- Closes the back of a placement machine's sheet-metal base and supports the deck's rear edge.
- Datum: front right corner of the base on the bench; x rearward, y left, z up. The wall's outside is at x 645.
- It is welded into a tray: floor top z 12, side walls' inner faces y 2 and 598, inside bend radius 2. The tray's side flanges reach 20 inward at z 98–100.
- The deck lies on z 100 and takes M4 screws at (634,200) and (634,400).
- Heads of M5 screws, 8.5 across, hang 5 below the deck at x 622, y 26/44/556/574.
- Spent tape leaves at y 114–428, z 20–58.
- A motor bracket outside needs M4 threads at y 507, z 57 and 87; its belt pulls up to 80 N.
- Grommets need a 12 mm hole at (y456,z40) and a 16 mm hole at (y570,z75).
- Indoor use, 300 a year.

This is a wall with a shelf for the deck, so one bend is enough. I laser-cut it from 2 mm DC01 steel, which welds readily to a steel tray, and turn a 20 mm flange forward at the top. The sheet slides in between the side walls from the rear, since the tray's flanges bar the way from above. It is 595.5 mm wide: at 596 mm it would be just as wide as the gap, with no play for the tolerances of cutting and bending. This leaves 0.25 mm a side for the weld to close.

The lower corners are cut off by 1.75 mm to clear the tray's bend radii. At both ends, 18.25 mm of flange is removed and the wall is lowered to z 95, so that it passes below the tray's own flanges. Next to these cuts, two notches, 32.5 mm long and 3 mm deep, let the M5 heads hang beside the flange.

The deck and bracket threads are M4 clinch nuts in 5.4 mm holes. The tape exit starts 8 mm above the floor, which leaves a strip of wall to weld along. Powder coat goes on after welding.

The part in FreeCAD (millimetres):

```python
"""Shell rear."""

import math

import FreeCAD as App
import Part
from FreeCAD import Vector

X, Y, Z = Vector(1, 0, 0), Vector(0, 1, 0), Vector(0, 0, 1)
SIDES = (-1, 1)
CLINCH = {3: (4.2, 6.3, 1.5), 4: (5.4, 7.9, 2)}  # hole, body, height
BASE_L, BASE_W, FOOT_H, BASE_TOP = 645, 600, 10, 100
SHEET = 2
FLANGE = 20
WELD_GAP = 0.25  # play at each side wall of the tray, which the weld closes
FLOOR = FOOT_H + SHEET
REAR_SCREWS = [(634, 200), (634, 400)]
MOTOR_PORT, PORT_D = (570, 75), 12  # y and z of the hole for the Y motor's cables, which is 4 wider than PORT_D
CHUTE_Z = 20
EXIT_TOP = 58
POST_X, ROD_Y = (94, 622), (35, BASE_W - 35)
TAKE_UP_MOTOR = (26, 72)
LANE_GAP = 5
LANE_END = 4
BRACKET_W = 410
WALL_SCREWS = 15
WALL_ROW = 11
TAKE_UP_PORT = (370, 40)  # w and z of the hole for a motor's lead

# The rear tape bank; w runs along y from BANK_Y
BANK_Y = 86
FIRST_RIB = 32
TAPES = [8] * 18 + [12] * 3 + [16]  # EIA-481 tape widths
LAST_RIB = FIRST_RIB + sum(tape + LANE_GAP for tape in TAPES)
SPAN = (FIRST_RIB - LANE_END, LAST_RIB + LANE_END)


def block(x, y, z):
    return Part.makeBox(x[1] - x[0], y[1] - y[0], z[1] - z[0], Vector(x[0], y[0], z[0]))


def about(size, middle=0):
    return middle - size / 2, middle + size / 2


def bore(points, way, d, depth):
    return [Part.makeCylinder(d / 2, depth, Vector(*p), way) for p in points]


def bent_sheet():
    """The wall and its top flange; the inside radius of the bend is one thickness."""
    y = SHEET + WELD_GAP
    outer = 2 * SHEET
    bend_x, bend_z = BASE_L - outer, BASE_TOP - outer

    def at(x, z):
        return Vector(x, y, z)

    def bend(start, end, radius):
        d = radius * math.sqrt(0.5)
        return Part.Arc(start, at(bend_x + d, bend_z + d), end).toShape()

    a, b = at(BASE_L, FLOOR), at(BASE_L, bend_z)
    c, d = at(bend_x, BASE_TOP), at(BASE_L - FLANGE, BASE_TOP)
    e, f = at(BASE_L - FLANGE, BASE_TOP - SHEET), at(bend_x, BASE_TOP - SHEET)
    g, h = at(BASE_L - SHEET, bend_z), at(BASE_L - SHEET, FLOOR)
    section = Part.Wire([
        Part.makeLine(a, b),
        bend(b, c, outer),
        Part.makeLine(c, d),
        Part.makeLine(d, e),
        Part.makeLine(e, f),
        bend(f, g, SHEET),
        Part.makeLine(g, h),
        Part.makeLine(h, a),
    ])
    return Part.Face(section).extrude(Y * (BASE_W - 2 * y))


def wall_holes():
    """For a take-up motor's bracket and lead."""
    screws = [(BASE_L, BANK_Y + BRACKET_W + WALL_ROW, TAKE_UP_MOTOR[1] + s * WALL_SCREWS) for s in SIDES]
    port = (BASE_L, BANK_Y + TAKE_UP_PORT[0], TAKE_UP_PORT[1])
    return bore(screws, -X, CLINCH[4][0], SHEET) + bore([port], -X, PORT_D, SHEET)


def corner_reliefs(x):
    """The lower corners of an end wall clear the tray's bends."""
    reliefs = []
    for y, way in ((SHEET, 1), (BASE_W - SHEET, -1)):
        corners = [Vector(x, y, FLOOR), Vector(x, y + way * SHEET, FLOOR), Vector(x, y, FLOOR + SHEET)]
        reliefs.append(Part.Face(Part.makePolygon(corners + corners[:1])).extrude(X * SHEET))
    return reliefs


def post_reliefs(x):
    """Room in a flange for the heads of the posts' screws."""
    return [block(about(12, x), about(36, y), (BASE_TOP - SHEET, BASE_TOP)) for y in ROD_Y]


def make_shell_rear():
    rear = bent_sheet()
    cuts = corner_reliefs(BASE_L - SHEET)
    cuts += post_reliefs(POST_X[1])
    for y in ((0, FLANGE + 0.5), (BASE_W - FLANGE - 0.5, BASE_W)):
        cuts.append(block((BASE_L - FLANGE, BASE_L), y, (BASE_TOP - 2 * SHEET - 1, BASE_TOP)))
    cuts.append(block((BASE_L - SHEET, BASE_L), [BANK_Y + w for w in SPAN], (CHUTE_Z, EXIT_TOP)))
    cuts += wall_holes()
    cuts += bore([(BASE_L, *MOTOR_PORT)], -X, PORT_D + 4, SHEET)
    cuts += bore([(*p, BASE_TOP) for p in REAR_SCREWS], -Z, CLINCH[4][0], SHEET)
    for tool in cuts:
        rear = rear.cut(tool)
    return rear.removeSplitter()


result = make_shell_rear()
Part.show(result)
```
